To turn, a small toy robot lowers a leg beside one wheel, lifts that wheel off the floor and swings round on the leg's end. This part is the end that meets the floor. The leg finishes in a flat shoulder with a peg of 3.05 by 3.0 mm, 4 mm long, pointing down. At rest the shoulder is 9 mm above the floor, and the end must then clear the floor by 3 mm; the leg travels down about 6 mm. The peg's centre is 7.6 mm from the body's side and 11.2 mm from the tyre. About 1.6 N rests on it while it twists on wood, card or laminate. It must not slide, mark the table or drop off. Two go into each robot, 120,000 a year.

The foot must grip while it turns on the spot, so it is soft and round. TPE grips smooth tables, comes in non-marking grades and moulds as quickly as the hard plastics.

It is 8 mm across, which leaves more than 3 mm to the body and more to the tyre. Its height is 6 mm, from the leg's shoulder to 3 mm above the floor. The lower edge is rounded by 1 mm, so it rolls over small bumps and doesn't catch.

A square hole of 2.9 mm, 4 mm deep, stretches 3 to 5% over the peg and holds by that grip alone. Being square, it can't spin on the leg. Under the peg 2 mm of solid rubber remain to wear. The pressure is below 0.1 MPa.

CAD program (build123d, mm):

```python
"""Foot."""

from functools import cache
from math import radians, sin, tan
from build123d import *

DRAFT = 0.7
FOOT_D = 8
FOOT_SPAN = (3, 9)
FOOT_PEG = 3


def outline(points):
    """A polygon; a third number rounds its corner."""
    ends = []
    for before, (x, y, *radius), after in zip(points[-1:] + points[:-1], points, points[1:] + points[:1]):
        p = Vector(x, y)
        a, b = ((Vector(*q[:2]) - p).normalized() for q in (before, after))
        half = radians(a.get_angle(b)) / 2
        ends.append([p + a * (radius[0] / tan(half)), p + (a + b).normalized() * radius[0] * (1 / sin(half) - 1), p + b * (radius[0] / tan(half))] if radius else [p])
    edges = []
    for here, there in zip(ends, ends[1:] + ends[:1]):
        edges += [Edge.make_three_point_arc(*here)] if len(here) > 1 else []
        edges.append(Edge.make_line(here[-1], there[0]))
    face = Face(Wire(edges))
    return face if face.normal_at().Z > 0 else -face


def rectangle(x0, x1, y0, y1, *radius):
    return outline([(x, y, *radius) for x, y in ((x0, y0), (x1, y0), (x1, y1), (x0, y1))])


def oblong(at, length, width, angle=0):
    return placed(rectangle(-length / 2, length / 2, -width / 2, width / 2), at, angle)


def placed(shape, at, angle=0):
    return Location((*at, 0), angle) * shape


def prism(sketch, z0, z1, draft=DRAFT):
    """The sketch, true to size at z0, drawn to z1 with draft."""
    solids = []
    for face in sketch.faces():
        solid = Solid.extrude(Pos(0, 0, z0) * face, (0, 0, z1 - z0))
        walls = [f for f in solid.faces() if abs(f.normal_at().Z) < 0.5]
        solids.append(solid.draft(walls, Plane((0, 0, z0), z_dir=(0, 0, z1 - z0)), draft) if draft else solid)
    return solids[0] if len(solids) == 1 else Compound(solids)


def pad(sketches, z0, z1, draft=DRAFT, mode=Mode.ADD):
    add([prism(sketch, z0, z1, draft) for sketch in (sketches if isinstance(sketches, list) else [sketches])], mode=mode)


def pocket(sketches, z0, z1, draft=DRAFT):
    """Opens at z0 and narrows toward its floor at z1."""
    pad(sketches, z0, z1, draft, Mode.SUBTRACT)


def turned(profile, at=(0, 0), mode=Mode.ADD):
    """A profile of (radius, z) revolved about the upright through at."""
    revolve(Plane((*at, 0), x_dir=(1, 0, 0), z_dir=(0, -1, 0)) * outline(profile), Axis((*at, 0), (0, 0, 1)), mode=mode)


@cache
def make_foot():
    low, high = FOOT_SPAN
    with BuildPart() as foot:
        turned([(0, low), (FOOT_D / 2 - 0.1, low, 1), (FOOT_D / 2, high), (0, high)])
        pocket(oblong((0, 0), FOOT_PEG - 0.1, FOOT_PEG - 0.1), high, low + 2, 0)
    return foot.part


result = make_foot()
```
